Design the wall-side half of the housing of a battery robot that hangs under a curtain rod; 200,000 are needed a year. From the centre of the base, with x along the rod, y to the wall and z up, it meets the front half at y = 0 and encloses a gear frame 28.4 mm wide, a 25 x 11 mm tyre centred at z = 160.5 that stands out to z = 173, and a cell of 18.6 x 68 mm upright at y = -13.3 from z = 19. The frame hangs in rubber caps that measure, before they are pressed in, 7.9 mm across at z = 93 and 11.9 mm at z = 150.4. A module clicks onto each flank at x = 21, pushes up with 53 N and catches with an 8 mm high barb at z = 62. Screws along x at y = -12.5, z = 38 and 116, join the halves. A socket cup's flange, 1.4 mm thick, lies at z = 5.4, and a 7 x 1.4 mm lamp window at y = 7.7. Plastics must meet UL 94 V-0.

The shell has to locate everything behind the joint and pass the modules' push to the drive. Flame-retardant PC-ABS, injection moulded with 2 mm walls, does this in one piece. The walls lean one degree from the joint so that it leaves the mould.

Slides on the flanks form a recess for each module, whose rim shares the 53 N with the front half, and the flared window for its barb. Another slide forms the lamp's slot.

Two ribbed rings hold the rubber caps, and a rib on each side stops the frame after 0.47 mm. The tyre's slot is 12.6 mm wide, which leaves 0.8 mm beside the tyre. The cell lies in two saddles on a tower of ribs, and slotted ribs take the cup's flange.

Tongues reach past the joint to the screws, and a 1.2 mm stepped lip aligns the neck. Small forks inside the flanks grip the leads.

The model, in CadQuery:

```python
"""Rear shell."""

import math
import cadquery as cq

DRAFT, SHUT_OFF = 0.7, 3  # lean of a moulded face, and of an edge at which the halves of its mould shut on each other
SLIP = 0.1
CLEAR_D = 2.3
BODY_W, BODY_D, BODY_H, SEAM_W = 36, 51, 173, 42
WALL = 2
SHELL_Z = (0.3, 170)
NECK_X, NECK_Y = (150, 22.3, 9), (143, 30, 19.5)  # elliptical shoulders: where they start, their height and depth
BASE_X, BASE_Y = (9, 8.9, 12), (25, 24.9, 19)
FULL, FULL_NECK, FULL_BASE = 4.5, 2.9, 3.2  # exponent of the plan's superellipse
CROWN_H, BLEND_R = 0.8, 4  # the fine lip round the top; the blend into the modules' seats
WHEEL_SLOT, RUB_PAD = (22.4, 12.6), (4, 2, 0.4)
SEAM_X = SEAM_W / 2
SEAT_X, SEAT_INSET = 17.6, 1.6  # floor and rim of the recess for a side module
SEAT_LEAD = 0.5
WINDOW_LEAD = 1.2
LIP_Z, LIP_H = (140, 167), 1.2  # stepped joint of the neck
SHELL_SCREW_Y, SHELL_SCREW_Z = -12.5, (38, 116)
TONGUE_W, TONGUE_X, TONGUE_Y = 7, 15.9, SHELL_SCREW_Y - 2.7
COLUMN_X = 11.5
RIB = 1.2
CUP_L = 25.5
CUP_W = 11
FLANGE, FLANGE_Z, FLANGE_RIB_X = (20.6, 21), (5.4, 6.8), 5
LAMP_Y, LAMP_SLOT = 7.7, (7, 1.4)
TYRE_D = 25
WHEEL_Z = BODY_H - TYRE_D / 2
FRAME_W = 28.4
SPLIT_Y = 6.1
LOWER_MOUNT, UPPER_MOUNT = (93, (17.6, 23), 5), (150.4, (15.9, 22), 9)  # height, ends in y, bore; the upper pair is close under the wheel and takes most of its load
MOUNT_WALL = 1.3
SNUBBER_Z = 146
SNUBBER_GAP = 0.3
CELL_D = 18.6
CELL_L = 68
CELL_Y = -13.3
CELL_Z = 19
TOWER_Z = (28, 42)
TOWER_W = 17
SADDLE_DEPTH = 3
FORK_X, FORK_Y, FORK_Z = (12.6, 13.9), 3.2, 72
FLANK_X, FLANK_R, FLANK_Z = 16, 19, (24.5, 113.5)  # a capsule round an upright axis
FLANK_SHOULDER_R = 28
SEAM_HALF = math.sqrt(FLANK_R ** 2 - (SEAM_X - FLANK_X) ** 2)
BUTTON_Z = 62
BUTTON_TRAVEL = 1.8
LEG_Y = (11.2, 13)
LEG_H = 8
BARB_X = 15.2


def sin(a):
    return math.sin(math.radians(a))


def cos(a):
    return math.cos(math.radians(a))


def tan(a):
    return math.tan(math.radians(a))


X, Y, Z = cq.Vector(1, 0, 0), cq.Vector(0, 1, 0), cq.Vector(0, 0, 1)


def about(middle, size):
    return middle - size / 2, middle + size / 2


def block(x, y, z, way=None, draft=DRAFT):
    """A box over three spans. With a way, Y or -Y, it narrows by the draft in that direction."""
    low, high = cq.Vector(min(x), min(y), min(z)), cq.Vector(max(x), max(y), max(z))
    size = high - low
    if way is None:
        return cq.Workplane("XY", origin=low.toTuple()).box(size.x, size.y, size.z, centered=False)
    root = (low + high) * 0.5 - way * (size.y / 2)
    return cq.Workplane(cq.Plane(root, X, way)).rect(size.x, size.z).extrude(size.y, taper=draft)


def turned(outline, z):
    """A solid of revolution from (radius, y) corners, round an axis along Y at a height."""
    return cq.Workplane("XY", origin=(0, 0, z)).polyline(outline).close().revolve(360, (0, 0), (0, 1))


def oblong(length, width, z, at=(0, 0)):
    """A prism with round ends, from the first height to the second."""
    return cq.Workplane("XY", origin=(*at, z[0])).slot2D(length, width).extrude(z[1] - z[0])


def both_sides(shape):
    return shape.mirror("YZ", union=True)


def body_row(z, wall):
    """Half width, half depth and fullness of the body's plan at a height."""
    def drop(start, height, depth, way):
        t = max((z - start) * way, 0) / (height - wall)
        return (depth - wall) * (1 - math.sqrt(1 - t * t))
    neck, base = drop(*NECK_Y, 1), drop(*BASE_Y, -1)
    full = FULL - (FULL - FULL_NECK) * neck / (0.55 * NECK_Y[2]) - (FULL - FULL_BASE) * base / BASE_Y[2]
    return BODY_W / 2 - wall - drop(*NECK_X, 1) - drop(*BASE_X, -1), BODY_D / 2 - wall - neck - base, full


def body_section(z, wall, past=0):
    """The rear half of the plan. It leans in by one degree from the parting, or from `past` before it."""
    a, b, full = body_row(z, wall)
    points = [cq.Vector(a, -past, z)]
    for k in range(1, 16):
        t = 180 * k / 16
        r = (abs(cos(t)) ** full + sin(t) ** full) ** (-1 / full)
        depth = (b + past) * r * sin(t)
        points.append(cq.Vector((a - depth * tan(1)) * r * cos(t), depth - past, z))
    points.append(cq.Vector(-a, -past, z))
    ways = [cq.Vector(-tan(1), way, 0) * ((b + past) * math.pi / 16) for way in (1, -1)]
    return cq.Wire.assembleEdges([
        cq.Edge.makeSpline(points, tangents=ways, parameters=list(range(17)), scale=False),
        cq.Edge.makeLine(points[-1], points[0]),
    ])


def body_form(wall=0):
    """The rear half of the body, or with a wall the room inside it."""
    low, high = SHELL_Z[0] + wall, SHELL_Z[1] - (wall or 0.35)
    def shoulder(start, height, end):
        last = math.asin(abs(end - start) / (height - wall))
        return [start + math.copysign((height - wall) * math.sin(last * k / 8), end - start) for k in range(9)]
    middle = [BASE_Y[0] + (NECK_Y[0] - BASE_Y[0]) * k / 20 for k in range(1, 20)]
    levels = shoulder(*BASE_Y[:2], low)[::-1] + middle + shoulder(*NECK_Y[:2], high)
    form = cq.Workplane(cq.Solid.makeLoft([body_section(z, wall, 1 if wall else 0) for z in levels]))
    return form.intersect(block((-30, 30), (-3, 30), (low + 0.01, high - 0.01), Y)) if wall else form


def flank():
    """The rear half of the capsule that gives a side module its form, drawn out to the middle of the body."""
    r, big, (low, high) = FLANK_R, FLANK_SHOULDER_R, FLANK_Z
    tip = high + math.sqrt(big ** 2 - (big - r) ** 2)
    upper = (
        cq.Workplane("YZ", origin=(FLANK_X, 0, 0))
        .moveTo(0, low)
        .lineTo(r, low)
        .lineTo(r, high)
        .tangentArcPoint((0, tip), relative=False)
        .close()
        .revolve(90, (0, 0), (0, -1))
    )
    foot = cq.Workplane(cq.Plane((FLANK_X, 0, low), -Z, X)).sphere(r, angle1=0, angle2=90, angle3=90)
    inner = (
        cq.Workplane("YZ")
        .moveTo(0, low - r)
        .threePointArc((r * sin(45), low - r * cos(45)), (r, low))
        .lineTo(r, high)
        .tangentArcPoint((0, tip), relative=False)
        .close()
        .extrude(FLANK_X)
    )
    return upper.union(foot).union(inner)


def seat_outline(inset, x):
    """The outline of the side plate and its recess, so far inside the module's seam."""
    half = SEAM_HALF - inset
    low, high, head = FLANK_Z[0], FLANK_Z[1] - 3.5, FLANK_SHOULDER_R - 0.4 - inset
    return (
        cq.Workplane("YZ", origin=(x, 0, 0))
        .moveTo(-half, low)
        .threePointArc((0, low - half), (half, low))
        .lineTo(half, high)
        .ellipseArc(half, head, 0, 180)
        .close()
        .val()
    )


def seat_prism(inset, wide_x, narrow_x, flare):
    """It narrows by one degree, and has a chamfer for a flare at its wide end."""
    way = math.copysign(1, narrow_x - wide_x)
    def outline(x, more=0):
        return seat_outline(inset + abs(x - wide_x) * tan(1) + more, x)
    return cq.Workplane(cq.Solid.makeLoft([outline(wide_x, -flare), outline(wide_x + way * flare), outline(narrow_x)], True))


def neck_band(outer, inner, z, height):
    """A strip of the neck's joint face between two depths in the wall."""
    levels = [z[0] + (z[1] - z[0]) * k / 12 for k in range(13)]
    a, b = ([(body_row(h, w)[0], h) for h in levels] for w in (outer, inner))
    return cq.Workplane("XZ").spline(a).lineTo(*b[-1]).spline(b[::-1]).close().extrude(height)


def latch_window():
    """Flared above, below and on the side of the barb."""
    def outline(x, flare):
        low, high = about(BUTTON_Z, LEG_H + 0.6 + 2 * flare)
        inner, outer = LEG_Y[0] - BUTTON_TRAVEL - 0.3, LEG_Y[1] + 0.2 + flare
        corners = [(x, inner, low), (x, outer, low), (x, outer, high), (x, inner, high)]
        return cq.Wire.makePolygon([cq.Vector(*p) for p in corners], close=True)
    return cq.Workplane(cq.Solid.makeLoft([outline(BARB_X - 1, 0), outline(SEAT_X - WINDOW_LEAD, 0), outline(SEAT_X + 0.2, WINDOW_LEAD + 0.2)], True))


def wheel_slot(top=BODY_H):
    """The rear half of the tyre's opening. Its ends lean in from the parting"""
    return block(about(0, WHEEL_SLOT[0]), (-1, WHEEL_SLOT[1] / 2), (WHEEL_Z + 6, top), Y, SHUT_OFF)


def mount_socket(z, y, post):
    """A ring on the wall, with a rib for the mount's end to press on."""
    d, depth, lead = post + 2 * MOUNT_WALL, BODY_D / 2 - y[0], 0.3
    outer, floor = d / 2 + RIB + 0.1, (d - 0.1) / 2
    mouth = floor + depth * tan(0.55)
    ring = turned([
        (mouth + lead, y[0]),
        (outer - depth * tan(DRAFT), y[0]),
        (outer, BODY_D / 2),
        (floor, BODY_D / 2),
        (mouth, y[0] + lead),
    ], z)
    return ring.union(block(about(0, RIB), (y[1], BODY_D / 2), about(z, d + 1)))


def mount_corner(z, y, post):
    """Room for the chamfered end of a mount, where the neck's wall closes in."""
    r = post / 2 + MOUNT_WALL - 0.1
    return turned([(0, y[0]), (r, y[0]), (r, y[1] - 0.8), (r - 0.8, y[1]), (0, y[1])], z)


mid_wall = body_form(WALL / 2)


def inner_feature(shape):
    """Ribs and bosses, ended in the middle of the wall."""
    return shape.intersect(mid_wall)


def shell_blank():
    """What the two shells have in common, drawn as the rear one."""
    ear = flank().intersect(block((8, SEAM_X + 2), (-1, 30), (0, BODY_H)))
    shell = body_form().union(both_sides(ear))
    shell = (
        shell.faces("%BSPLINE")
        .sort(lambda f: f.Area())[-1]
        .edges()
        .filter(lambda e: e.Center().y > 0.01 and 1 < e.Center().z < NECK_X[0])
        .fillet(BLEND_R)
    )
    shell = shell.cut(both_sides(block((SEAM_X, 30), (-1, 30), (0, BODY_H))))
    crown = cq.Workplane(body_section(SHELL_Z[1] - CROWN_H, 0)).toPending().extrude(2).translate((0, 0, -0.5))
    shell = (
        shell.union(crown.intersect(block((-20, 20), (-1, 20), (150, SHELL_Z[1]), Y)))
        .union(block(about(0, RUB_PAD[0]), (WHEEL_SLOT[1] / 2, WHEEL_SLOT[1] / 2 + RUB_PAD[1]), (SHELL_Z[1] - 1, SHELL_Z[1] + RUB_PAD[2])))
        .cut(body_form(WALL))
        .cut(both_sides(seat_prism(SEAT_INSET, SEAM_X + 0.1, SEAT_X, flare=SEAT_LEAD + 0.1)))
        .cut(both_sides(latch_window()))
        .cut(wheel_slot())
    )
    # Slotted ribs take the flange of the socket cup, and two sockets the mounts of the drive
    flange_rib = block(about(FLANGE_RIB_X, RIB + 0.25), (CUP_W / 2 + 1, 22), (0, FLANGE_Z[1] + 4), -Y, 0.5)
    return (
        shell.union(inner_feature(both_sides(flange_rib)))
        .cut(block((-8, 8), (0, FLANGE[1] / 2 + SLIP), (FLANGE_Z[0] - SLIP, FLANGE_Z[1] + SLIP)))
        .cut(oblong(CUP_L + 0.3, CUP_W + 0.3, (-1, FLANGE_Z[0] + 1)))
        .union(inner_feature(mount_socket(*LOWER_MOUNT)))
        .union(inner_feature(mount_socket(*UPPER_MOUNT)))
        .cut(mount_corner(*UPPER_MOUNT))
    )


def tongue(z):
    """The rear shell's tongue."""
    form = block((TONGUE_X, SEAT_X + 0.5), (TONGUE_Y, 1), about(z, TONGUE_W), -Y)
    return form.intersect(block((0, SEAT_X), (-30, 0), (0, BODY_H)))


def shell_screw_hole(z):
    start = COLUMN_X - 0.3
    return cq.Workplane("YZ", origin=(start, SHELL_SCREW_Y, z)).circle(CLEAR_D / 2).extrude(SEAT_X + 1 - start)


def lamp_slot():
    return oblong(*LAMP_SLOT, (-1, FLANGE_Z[0] - 2), at=(0, LAMP_Y))


def cell_bay():
    return cq.Workplane("XY", origin=(0, CELL_Y, CELL_Z)).circle(CELL_D / 2).extrude(CELL_L)


shell = shell_blank().union(both_sides(neck_band(1.02, 1.94, LIP_Z, LIP_H)))
for z in SHELL_SCREW_Z:
    shell = shell.union(both_sides(tongue(z))).cut(both_sides(shell_screw_hole(z)))

# The cell's lower half lies in the saddles of a tower of ribs; its upper half is stuck to a pad on the motor
tower = block(about(0, 1.45), (CELL_Y + CELL_D / 2 + 1, BODY_D / 2), TOWER_Z, -Y, 0.5)
for z in TOWER_Z:
    tower = tower.union(block(about(0, TOWER_W), (CELL_Y + CELL_D / 2 - SADDLE_DEPTH, BODY_D / 2), about(z, 1.65), -Y, 0.5))
tower = tower.cut(cell_bay())
shell = shell.union(tower.intersect(block((-9, 9), (-20, BODY_D / 2 - 1.2), (0, BODY_H))))

# A fork on each side grips a lead, and keeps its pull off the solder joints
fork = block((FORK_X[0], BODY_W / 2), (0, BODY_D / 2), about(FORK_Z, RIB + 0.4), -Y, 0.5).cut(block((FORK_X[1], BODY_W), (-1, FORK_Y), about(FORK_Z, 4)))
# Beside the gear frame a rib stops it before the tyre could touch its slot
snubber = block((FRAME_W / 2 + SNUBBER_GAP, BODY_W / 2), (SPLIT_Y, BODY_D / 2), about(SNUBBER_Z, RIB + 0.3), -Y, 0.5)
shell = shell.union(inner_feature(both_sides(fork))).union(inner_feature(both_sides(snubber)))

result = shell.cut(lamp_slot())
```
